An oil-mist lubricator for compressed air needs a restrictor that gives way as the flow rises. At 50 l/min of free air it must cause at least 0.01 bar of pressure drop, which lifts the oil; at 600 l/min it should clear the way. Both flows are at 6 bar. Air must also get back past it when the line is vented.

Measure from the shoulder in the body, where an 11.2 mm bore narrows to 8.2 mm towards the outlet. A flat face with a 6.9 mm throat stands 1.2 mm upstream. Between face and shoulder runs a concentric ring, 9.2 mm outside and 7.4 mm inside, with a 4 mm wide gap at the bottom. Oil drops fall from above, 1.6 mm downstream of the shoulder, and must meet the jet.

Air at up to 16 bar surrounds the part, with VG32 mineral oil, at 5 to 45 °C. We need 20,000 a year.

A fixed restriction with 0.01 bar at 50 l/min would cost 144 times as much, 1.4 bar, at 600. So this one is a rubber tongue that bends away. Nitrile stands mineral oil.

The tongue is 6.6 mm across. Seen through the 6.9 mm throat, that leaves about 2.5 mm² open beside the hinge, also for air flowing back. There 50 l/min at 6 bar, 0.12 l/s, runs at 48 m/s: ½ x 8.2 kg/m³ x 48² = 9,400 Pa, or 0.09 bar before it bends. But it bends early: 0.01 bar puts 0.034 N on the tongue, 4 mm from the middle of the 1.5 mm long hinge, and in nitrile of 5 N/mm² turns it by 0.034 x 4 x 1.5 / (5 x 0.33) = 0.12 rad, or 7°. The tongue's tip is then still inside the ring, with about 7 mm² open round it; 50 l/min runs there at 17 m/s and drops 0.012 bar. That is a thin margin over the 0.01 bar, so the drop at 50 l/min is to be tested, and so is how far the tongue opens at 600.

The 4 mm hinge passes through the ring's gap at the bottom, so the jet opens at the top, under the oil. Fillets of 0.8 mm keep its corners at the tongue from tearing. Its corners at the rim, where it bends hardest, would tear first if they were sharp. They are rounded by 0.15 mm, all that the ring leaves room for, as it stands only 0.2 mm inside the rim.

The rim, 11.1 mm outside and 9.6 inside, is 1.4 mm thick and gets squeezed to 1.2. Tongue and hinge are only 1 mm, so the squeeze doesn't pinch them. The mould parts at mid-thickness, which keeps flash off the rim's sealing faces.

The model, in build123d:

```python
"""Flap. A rim with a thinner tongue that stands on a hinge at its bottom; the tongue is smaller than the throat, so that air can also flow back.
The origin is on the bore's axis at mid-thickness, 0.6 mm upstream of the body's shoulder; Y points up and Z downstream."""

from build123d import *

VENTURI_D = 11.2
FLAP_T = 1.4
FLAP_BORE = 9.6
TONGUE_D = 6.6
TONGUE_T = 1
HINGE_W = 4
CUT = Mode.SUBTRACT

with BuildPart() as flap:
    with BuildSketch() as tongue:
        Circle(TONGUE_D / 2)
        Rectangle(HINGE_W, FLAP_BORE / 2, align=(Align.CENTER, Align.MAX))
        fillet(tongue.vertices().filter_by_position(Axis.Y, -TONGUE_D / 2, -1), 0.8)
    extrude(amount=TONGUE_T / 2, both=True)
    with BuildSketch():
        Circle(VENTURI_D / 2 - 0.05)
        Circle(FLAP_BORE / 2, mode=CUT)
    extrude(amount=FLAP_T / 2, both=True)
    # The hinge's corners at the rim, where the ring leaves room for no more
    fillet(flap.edges().filter_by(Axis.Z).filter_by_position(Axis.Y, -FLAP_BORE / 2, -TONGUE_D / 2), 0.15)

result = flap.part
```
